Each of the cell's two belt axes needs a carrier for its idler that can be shifted to tension the belt. Take as datum the rear face of the axis's 8 mm web, on the idler's centreline, with x along the belt.

- The idler's fixed sleeve (bore 5.1, end face 8 mm across) starts 11.5 mm in front of the datum. The wheel turning round it has a recess 13 mm across and 0.6 deep at that end.
- The belt pulls 140 N toward +x, 20.9 mm in front of the datum.
- A slot 10.4 mm wide in the web allows 10 mm of shift. The web has M4 threads at y = ±13.
- An M4 draw screw pulls toward −x, 4 mm behind the datum.
- Walls and screw bosses behind the web leave 75 mm between them.

Indoor use; 60 a year.

The carrier has to slide behind the web, reach through it and hold a 140 N side pull. I mill it from 6061-T6 as a plate of 44 x 40 x 8 mm with a boss.

The boss is 10 mm across, which leaves 0.4 mm in the web's slot. It is 11.5 mm high and touches only the idler's sleeve, because the turning wheel is recessed to 13 mm. An M5 thread down its middle holds the idler. At its root the belt gives 140 x 20.9 = 2.9 N m; with the 5 mm hole the section modulus is 92 mm³, so the stress is 32 MPa.

Two slots, 4.5 mm wide with 10 mm of stroke, match the web's M4 threads. A blind M4 thread in the end face, at half the plate's thickness, takes the draw screw. It stops short of the boss's thread. The slots are cut from the back, after the boss side.

The model, in CadQuery:

```python
"""Tensioner."""

import cadquery as cq

PITCH = {3: 0.5, 4: 0.7, 5: 0.8, 6: 1, 8: 1.25}
CORE = {3: 2.5, 4: 3.3, 5: 4.2, 6: 5, 8: 6.8}
CLEAR = {3: 3.4, 4: 4.5, 5: 5.5, 6: 6.6, 8: 9}
WEB = 8
PULLEY_HUB = 7.5
PULLEY_GAP = 4
IDLER_Z = PULLEY_GAP + PULLEY_HUB - WEB
TENSIONER_L, TENSIONER_W, TENSIONER_T, TENSIONER_BOSS, TENSIONER_SCREW, TENSION = 44, 40, 8, 10, 13, 10


def drilled(body, plane, spot, d, depth):
    return body.cut(cq.Workplane(plane, origin=spot).circle(d / 2).extrude(-depth))


def tapped(body, plane, spot, m, depth):
    body = drilled(body, plane, spot, m, depth)
    return drilled(body, plane, spot, CORE[m], depth + 2.5 * PITCH[m])


tensioner = (
    cq.Workplane("XY")
    .rect(TENSIONER_L, TENSIONER_W)
    .extrude(-TENSIONER_T)
    .edges("|Z")
    .fillet(3)
    .union(cq.Workplane("XY").circle(TENSIONER_BOSS / 2).extrude(WEB + IDLER_Z))
)
tensioner = tapped(tensioner, "XY", (0, 0, WEB + IDLER_Z), 5, 13)

# Slots along x
slots = (
    cq.Workplane("XY")
    .pushPoints([(0, -TENSIONER_SCREW), (0, TENSIONER_SCREW)])
    .slot2D(TENSION + CLEAR[4], CLEAR[4])
    .extrude(-TENSIONER_T)
)
tensioner = tensioner.cut(slots)
tensioner = tapped(tensioner, "ZY", (-TENSIONER_L / 2, 0, -TENSIONER_T / 2), 4, 13)

result = tensioner
```
